Each time a robot picks up a tool, this pin brings the tool plate to its exact place and then holds it against up to 1,400 N sideways. It stands in an aluminium plate, in an 8 mm H7 hole 9 mm deep, with an 11 mm spot face 1.6 mm deep round its mouth and an M4 x 16 screw from behind that ends 2 mm above the mating face. Below that face it enters a hardened bush with an 8 mm bore from 0.2 to 9.2 mm deep, opened at the mouth by a 1 mm chamfer, and then a 7.5 mm clearance hole down to 25 mm. Play in the bush should be about 0.015 mm, the robot may arrive 0.5 mm off centre, and 300 are needed a year.

Accuracy and wear are wanted at the straight part, easy entry at the tip. The pin is 7.985 mm for the first 6 mm, then tapers to 4 mm at 22 mm with a 1.2 mm rounded end. The tip finds the bush well beyond the robot's 0.5 mm error, and where the bush ends the pin has shrunk to 7.2 mm, clear of the 7.5 mm hole.

The force acts about 3.7 mm below the pin's root. With the M4 thread inside, 47 mm³ of section modulus remains: 1,400 × 3.7 / 47 = 110 MPa. I turn it from 42CrMo4, harden it by induction and grind it.

Aluminium alone would be a poor hold for a short, side-loaded pin. Besides the 8.02 mm press shank there is a 10.6 mm collar, which the screw pulls onto the spot face. To keep it seated takes 1,400 × 5.2 / 5.3 = 1.4 kN, which an M4 gives easily.

The part in CadQuery (millimetres):

```python
"""Guide pin."""

import cadquery as cq

EDGE = 0.5
ROOT = 0.5
M4 = (4, 0.7, 3.3)
GUIDE_D, PIN_L, PIN_STRAIGHT, PIN_TAPER, PIN_TIP_ROUND = 8, 22, 6, 4, 1.2
PIN_PLAY = 0.015
PIN_COLLAR_D, PIN_COLLAR_H, PIN_SHANK_D, PIN_SHANK, PIN_TAP_H, PIN_DRILL_H = 10.6, 1.5, 8.02, 8, 8.1, 9.2
PIN_SPOT_H = 1.6


def half_section(points):
    """Half the section of a round piece, as (radius, z)."""
    return cq.Workplane("XZ").polyline(points).close()


def rim(r, z):
    """Picks the round edge of this radius and height."""
    return lambda e: e.geomType() == "CIRCLE" and abs(e.radius() - r) + abs(e.Center().z - z) < 0.001


def tapped_hole(part, thread, tap_depth, drill_depth):
    major, _, core = thread
    return (
        part
        .faces(">Z").workplane(origin=(0, 0, 0)).hole(major, tap_depth)
        .faces(">Z").workplane(origin=(0, 0, 0)).hole(core, drill_depth)
    )


d = GUIDE_D

r, collar, shank = (d - PIN_PLAY) / 2, PIN_COLLAR_D / 2, PIN_SHANK_D / 2
section = half_section([
    (0, -PIN_L), ((d - PIN_TAPER) / 2, -PIN_L), (r, -PIN_STRAIGHT), (r, PIN_SPOT_H - PIN_COLLAR_H), (collar, PIN_SPOT_H - PIN_COLLAR_H),
    (collar, PIN_SPOT_H), (shank, PIN_SPOT_H), (shank, PIN_SHANK - EDGE), (shank - EDGE, PIN_SHANK), (0, PIN_SHANK)])
pin = (
    section.revolve(360, (0, 0, 0), (0, 1, 0))
    .faces("<Z").edges().fillet(PIN_TIP_ROUND)
    .edges().filter(rim(r, PIN_SPOT_H - PIN_COLLAR_H)).fillet(ROOT)
)

result = tapped_hole(pin, M4, PIN_TAP_H, PIN_DRILL_H)
```
